Datum: foot face and turning axis; x forward, sizes in mm.

- Carries a bench-top robot arm and houses its turning drive; 100 a year, indoors, IP30.
- Bench: four M10 on a 165 square; 6 mm dowels at x 62, y ±88.
- Gear unit: body 90, flange 115 seated 188 high, twelve M4 on a 102 circle.
- Motor plate, centred at x −62.5: top face 139 high, four M5 at ±22, ±38 from its centre. The motor hangs down to 7 and enters from below.
- Rear plate 116 × 135 at x −175: six M4 at y ±52, heights 17, 76, 135.
- Floor plate: M4 at x −55 and 50, y ±62.
- Cable holder and earth: M4 at x 38, 50, 63, height 70.
- Stop screw: M12, radius 75, at 240°, seat 194 high.
- Turret rim, radius 100, turns 201 high; a 4 mm key zeroes it at the rear.
- Peak load: 204 N m, turning or tilting.

The base is a closed housing with many seats at different heights, so I cast it in A356 in sand and mill only the seats. The pattern parts along the middle plane with 1.2° of draft, and a core forms the room inside.

Side walls are 5 mm. The floor is 10, and 6 where the floor plate is let in. A floor opening of 171 × 108 mm lets the motor and its plate in from below. The gear unit sits on a thickened ring, which gives its M4 screws 12 mm of thread in soft aluminium.

Tilting by 204 N m square to the foot puts 204 / 0.165 / 2 = 0.62 kN on each of two bench bolts. As the arm turns, it also tilts the base over a corner, and one bolt then takes 204 / (0.165 × √2) = 0.87 kN, still far below what an M10 bears. The foot is 21 mm high and keeps 18 mm under the bolt heads after spot-facing.

The motor plate, the cable holder and the stop screw each get a local post or rib, so the walls stay thin elsewhere. The connector box grows out of the round body behind, and its rear face is milled flat for the plate.

CAD program (CadQuery, mm):

```python
"""Base."""

import math
import cadquery as cq

DRAFT = 1.2
STOCK = 2
THIN = 5
LEAD = 0.5
PITCH = {4: 0.7, 5: 0.8}
CLEAR = {10: 11}
BASE_R, BASE_WAIST, BASE_H, BASE_ROOM, BASE_FLOOR = 100, 97, 200, 92, 10
FLARE_Z = (138, 166)
FOOT, FOOT_H, FOOT_R, FOOT_BOLTS = 204, 21, 14, 165
BOX_X, BOX_W, BOX_H, BOX_R = -175, 124, 156, 12
J1_SEAT, DECK_Z = 188, 180


def brick(x, y, z):
    """A block between two limits on each axis."""
    return cq.Workplane("XY").box(x[1] - x[0], y[1] - y[0], z[1] - z[0], centered=False).translate((x[0], y[0], z[0]))


def rod(d, span, spots=((0, 0),), plane="XY"):
    """Like cylinders between two levels along the plane's normal."""
    return cq.Workplane(plane).workplane(offset=span[0]).pushPoints(spots).circle(d / 2).extrude(span[1] - span[0])


def drafted(x, z, half_width):
    """A rectangular side view drawn out both ways from the parting at y = 0."""
    half = (
        cq.Workplane("XZ")
        .center((x[0] + x[1]) / 2, (z[0] + z[1]) / 2)
        .rect(x[1] - x[0], z[1] - z[0])
        .extrude(half_width, taper=DRAFT)
    )
    return half.union(half.mirror("XZ", (0, 0, 0)))


def turned(*corners):
    """A body of revolution about z from its half section (radius, z)."""
    return cq.Workplane("XZ").polyline(corners).close().revolve(360, (0, 0, 0), (0, 1, 0))


def polar(r, degrees):
    return r * math.cos(math.radians(degrees)), r * math.sin(math.radians(degrees))


def ring(pcd, count, start=0):
    return [polar(pcd / 2, start + 360 * k / count) for k in range(count)]


def grid(us, vs):
    return [(u, v) for u in us for v in vs]


REDUCER_PCD, REDUCER_BODY = 102, 90
NOTCH, NOTCH_L = 4, 6  # the turret is zeroed by a key laid into a pair of notches, one in the base and one in the turret's rim
J1_MOTOR_X, J1_MOTOR_Z, BIG_PLATE = -62.5, 133, (64, 88, 6)
BIG_SLOTS = grid((-22, 22), (-38, 38))
J1_STOP_PCD, J1_STOP_TURN, J1_STOP_Z = 150, 60, 194  # the head of an M12 screw meets the buffer on another at 162 degrees each way
HATCH = ((-97, 74), (-54, 54))
HATCH_Z = 4
RIB_Z, RIB_SCREWS, RIB_EARTH = 70, grid((38, 50), (0,)), [(63, 0)]
PORT = ((-46, 46), (22, 137))

bolts = grid((-FOOT_BOLTS / 2, FOOT_BOLTS / 2), (-FOOT_BOLTS / 2, FOOT_BOLTS / 2))
posts = [(J1_MOTOR_X + u, v) for u, v in BIG_SLOTS]
post_z = J1_MOTOR_Z + BIG_PLATE[2]
stop = ring(J1_STOP_PCD, 1, J1_STOP_TURN + 180)
panel_screws = grid((-52, 52), (17, 76, 135))

# blank
low = -STOCK - FOOT / 2 * math.tan(math.radians(DRAFT))
column = (
    cq.Workplane("XZ")
    .moveTo(BASE_R, FLARE_Z[1])
    .lineTo(BASE_R, BASE_H)
    .lineTo(0, BASE_H)
    .lineTo(0, 8)
    .lineTo(BASE_R + 1, 8)
    .lineTo(BASE_R + 1, FOOT_H - 2.5)
    .radiusArc((BASE_WAIST, FOOT_H + 6), 12)
    .lineTo(BASE_WAIST, FLARE_Z[0])
    .spline([(BASE_R, FLARE_Z[1])], tangents=[(0, 1), (0, 1)], includeCurrent=True)
    .close()
    .revolve(360, (0, 0, 0), (0, 1, 0))
)
foot = (
    drafted((-FOOT / 2 - 1, FOOT / 2 + 1), (low, FOOT_H), FOOT / 2)
    .edges()
    .filter(lambda e: abs(e.Center().y) > FOOT / 2 - 1 and abs(e.Center().x) > FOOT / 4)
    .fillet(FOOT_R)
)
box = (
    drafted((BOX_X - STOCK - 1.5, -60), (low, BOX_H), BOX_W / 2)
    .edges()
    .filter(lambda e: abs(e.Center().y) > BOX_W / 2 - 1 and e.Center().z > BOX_H - 3)
    .fillet(BOX_R)
)
blank = column.union(foot).union(box)

# room
seat = REDUCER_PCD + 18
wide = BASE_R - THIN
deck, pad = DECK_Z + THIN, J1_SEAT + STOCK
room = (
    turned((0, BASE_FLOOR), (BASE_ROOM, BASE_FLOOR), (BASE_ROOM, FLARE_Z[0] + 4), (wide, FLARE_Z[1]), (wide, DECK_Z), (0, DECK_Z))
    .faces("<Z or >Z")
    .edges()
    .fillet(4)
    .union(
        brick((BOX_X + 10, -40), (THIN - BOX_W / 2, BOX_W / 2 - THIN), (BASE_FLOOR, BOX_H - THIN - 1)).edges("|X").fillet(7)
    )
    .cut(rod(seat, (J1_SEAT - 12, DECK_Z + 1)))
    .cut(rod(14, (post_z - STOCK, DECK_Z + 1), posts))
    .cut(brick((RIB_SCREWS[0][0] - 8, BASE_R), (-7, 7), (RIB_Z - STOCK, RIB_Z + 8)).edges("|Z").fillet(3))
    .cut(rod(12, (BOX_X, BOX_X + 14), panel_screws, "YZ"))
    .union(brick(*HATCH, (-10, BASE_FLOOR + 1)).edges("|Z").fillet(8))
    .union(brick((BOX_X - 10, BOX_X + 16), *PORT).edges("|X").fillet(3))
    .union(rod(REDUCER_BODY - 2 * STOCK, (DECK_Z - 10, BASE_H)))
    .union(
        turned(
            (0, pad), (seat / 2, pad), (seat / 2, deck), (wide - 2, deck), (wide, deck + 2), (wide, pad + 2),
            (BASE_ROOM, BASE_H - 3), (BASE_ROOM, BASE_H + 10), (0, BASE_H + 10),
        )
    )
    .cut(rod(28, (DECK_Z + 1, J1_STOP_Z + STOCK), stop))
)

piece = blank.cut(room)

# sole, hatch and foot
piece = (
    piece.cut(brick((BOX_X - 10, 110), (-110, 110), (-5, 0)))
    .cut(brick((HATCH[0][0] - 4, HATCH[0][1] + 12), (-68, 68), (0, HATCH_Z)).edges("|Z").fillet(10))
    .cut(rod(4, (HATCH_Z, BASE_FLOOR + 0.2), grid((-55, 50), (-62, 62))))
    .cut(rod(CLEAR[10], (0, FOOT_H + 0.2), bolts))
    .cut(rod(20, (FOOT_H - 3, FOOT_H + 3), bolts))
    .cut(rod(6, (0, 10), grid((62,), (-88, 88))))
    .cut(rod(5.8, (0, 11), grid((62,), (-88, 88))))
)

# motor posts and rib
rib_x = (RIB_SCREWS[0][0], RIB_EARTH[0][0])
piece = (
    piece.cut(rod(20, (post_z - STOCK - 1, post_z), posts))
    .cut(rod(5, (post_z, post_z + 12), posts))
    .cut(rod(5 - PITCH[5], (post_z, post_z + 12 + 3 * PITCH[5]), posts))
    .cut(
        cq.Workplane("XY", origin=(sum(rib_x) / 2, 0, RIB_Z - STOCK - 1))
        .slot2D(rib_x[1] - rib_x[0] + 20, 20)
        .extrude(STOCK + 1)
    )
    .cut(rod(4, (RIB_Z, RIB_Z + 8.2), RIB_SCREWS + RIB_EARTH))
)

# reducer seat, stop and zero notch
piece = (
    piece.cut(rod(126, (J1_SEAT, J1_STOP_Z + STOCK)))
    .cut(rod(REDUCER_BODY, (J1_SEAT - 12.2, J1_SEAT)))
    .cut(rod(4, (J1_SEAT - 12.2, J1_SEAT), ring(REDUCER_PCD, 12)))
    .cut(rod(32, (J1_STOP_Z, J1_STOP_Z + STOCK + 1), stop))
    .cut(rod(12, (DECK_Z - 0.2, J1_STOP_Z), stop))
    .cut(
        brick((2.5 - BASE_R - 8, 2.5 - BASE_R), (-NOTCH / 2, NOTCH / 2), (BASE_H - NOTCH_L, BASE_H + 0.5))
        .edges("|Z")
        .fillet(1.6)
    )
)

# rear panel
piece = (
    piece.cut(brick((BOX_X - 4, BOX_X), (-70, 70), (-6, BOX_H + 6)))
    .cut(rod(4, (BOX_X, BOX_X + 8), panel_screws, "YZ"))
    .cut(rod(4 - PITCH[4], (BOX_X, BOX_X + 8 + 3 * PITCH[4]), panel_screws, "YZ"))
)

# leads of the dowel holes and of the reducer's bore
leads = ((0, 3), (J1_SEAT, REDUCER_BODY / 2))
result = (
    piece.edges()
    .filter(lambda e: e.geomType() == "CIRCLE" and (round(e.Center().z, 3), round(e.radius(), 3)) in leads)
    .chamfer(LEAD)
)
```
